Please design the support that carries the wire spool on a welding robot's turret. Datum: the turret's vertical axis and the floor; x rearward, y negative toward the near side.

It stands on a milled deck at height 295, on three tapped M8 holes at x = -42, 18 and 78, all at y = -122. Lifting-eye seats limit the foot to between x = -78 and 120. The spool's axis lies at x = 240, height 590. There a 70 mm spacer bears against a face at y = -168, held by three M8 screws on a 48 mm circle, one of them at the top.

A 130 mm square motor stands upright on the turret's axis. Another lies across the turret; its body reaches back to x = -120, and its plugs, which face rearward, to x = -101.

Allow 20 kg for spool, hub and cover, with their centre at y = -266. Allow 2 g sideways for hard braking. The workshop is dusty and hot with spatter. Quantity: 300 a year.

The spool hangs behind and above its footing, so the support is an upright plate that leans rearward. One piece of 8 mm S235, laser-cut and bent once, does it without welding.

The foot is 162 mm wide and fits between the lifting eyes. The upright stands at y = -160 to -168, well outside the motor on the axis, and its front edge stays behind the other motor. It ends in a round head of 48 mm radius, which surrounds the 70 mm spacer.

Braking sets the thickness. At 2 g the sideways force is 392 N, acting 291 mm above the foot. With the spool's own overhang, the screw line sees 392 × 0.291 + 196 × 0.144 = 142 N m. The foot there, less three 9 mm holes, has a modulus of 135 × 8² / 6 = 1,440 mm³, so the stress averages about 100 MPa. The bend has a 10 mm inside radius, and the upright's knees are rounded to 30 mm.

CAD program (build123d, mm):

```python
"""Spool bracket."""

import math
from collections import namedtuple
from build123d import *

CLEAR = {3: 3.4, 4: 4.5, 5: 5.5, 6: 6.6, 8: 9, 10: 11, 12: 13.5, 16: 18, 25: 25.5, 32: 32.5}
Holes = namedtuple("Holes", "face points size depth")  # the face's normal points out of the metal


def ring_of(diameter, count, start=0):
    return [(diameter / 2 * math.cos(a), diameter / 2 * math.sin(a)) for a in (math.radians(start + 360 * k / count) for k in range(count))]


def face_at(origin, normal, x=None):
    return Plane(origin, x_dir=x or ((0, 1, 0) if abs(normal[0]) > 0.99 else (1, 0, 0)), z_dir=normal)


NEAR = (0, -1, 0)
DECK_Z = 295  # the turret's milled deck
SPOOL_FOOT = Holes(Plane.XY.offset(DECK_Z), [(x, -122) for x in (-42, 18, 78)], 8, 26)
SPOOL = face_at((240, -195, 590), NEAR)
MAST_Y, MAST_T, MAST_BEND, MAST_FOOT, MAST_X, MAST_HEAD = -160, 8, 10, -106, (-62, 100), 48
MAST_EDGES = ((-14, 462), (100, 345), (170, 425))  # knees of the front and of the rear edge
SPINDLE_SCREWS = ring_of(48, 3, 90)
SPACER_L = MAST_Y - MAST_T - SPOOL.origin.Y


def outline(points):
    return Face(Wire.make_polygon([(*p, 0) for p in points]))


def disc(diameter, x=0, y=0):
    return Face(Wire.make_circle(diameter / 2, Plane((x, y, 0))))


def pad(sketch, start, end, on=Plane.XY, mode=Mode.ADD):
    extrude(on.offset(start) * sketch, end - start, dir=on.z_dir, mode=mode)


def bore(holes, diameter, depth, above=0):
    extrude([holes.face.offset(above) * disc(diameter, *p) for p in holes.points], depth + above, dir=-holes.face.z_dir, mode=Mode.SUBTRACT)


def drill(holes):
    bore(holes, CLEAR[holes.size], holes.depth + 0.5, above=0.5)


def bent_strip(path, thickness, radius):
    """The section of a bent sheet: one face runs through the path's corners, the metal lies to its left."""
    points = [Vector(*p) for p in path]
    lefts = [Vector(-(b - a).Y, (b - a).X).normalized() for a, b in zip(points, points[1:])]
    moved = [p + (lefts[max(k - 1, 0)] + lefts[k] if 0 < k < len(lefts) else lefts[min(k, len(lefts) - 1)]) * thickness for k, p in enumerate(points)]
    sketch = outline([(p.X, p.Y) for p in points + moved[::-1]])
    for k in range(1, len(lefts)):
        inner, outer = (moved[k], points[k]) if lefts[k - 1].cross(lefts[k]).Z > 0 else (points[k], moved[k])
        for corner, r in ((inner, radius), (outer, radius + thickness)):
            sketch = sketch.fillet_2d(r, [sketch.vertices().sort_by_distance(corner)[0]])
    return sketch


MAST_KNEE = DECK_Z + MAST_T + MAST_BEND
MAST_FOOT_HOLES = SPOOL_FOOT._replace(face=SPOOL_FOOT.face.offset(MAST_T), depth=MAST_T)
MAST_HEAD_HOLES = Holes(SPOOL.offset(-SPACER_L), SPINDLE_SCREWS, 8, MAST_T)


def mast_outline(low):
    """The upright of the spool bracket seen along y, from the height low."""
    head = Vector(SPOOL.origin.X, SPOOL.origin.Z)
    front, heel, rear = (Vector(*p) for p in MAST_EDGES)
    touch = lambda p, way: head + (p - head).normalized().rotate(Axis.Z, way * math.degrees(math.acos(MAST_HEAD / (p - head).length))) * MAST_HEAD
    shin = Vector(MAST_X[0], heel.Y)
    run = Wire.make_polygon([touch(front, -1), front, shin, (MAST_X[0], low, 0), (MAST_X[1], low, 0), heel, rear, touch(rear, 1)], close=False)
    sketch = Face(Wire([*run.edges(), Edge.make_three_point_arc(touch(rear, 1), head + (head - heel).normalized() * MAST_HEAD, touch(front, -1))]))
    return sketch.fillet_2d(30, [sketch.vertices().sort_by_distance(p)[0] for p in (front, shin, heel, rear)])


with BuildPart() as part:
    pad(bent_strip([(MAST_Y - MAST_T, MAST_KNEE + 5), (MAST_Y - MAST_T, DECK_Z), (MAST_FOOT, DECK_Z)], MAST_T, MAST_BEND), *MAST_X, Plane.YZ)
    pad(mast_outline(MAST_KNEE + 5), -MAST_Y, MAST_T - MAST_Y, Plane.XZ)
    drill(MAST_FOOT_HOLES)
    drill(MAST_HEAD_HOLES)

result = part.part
```
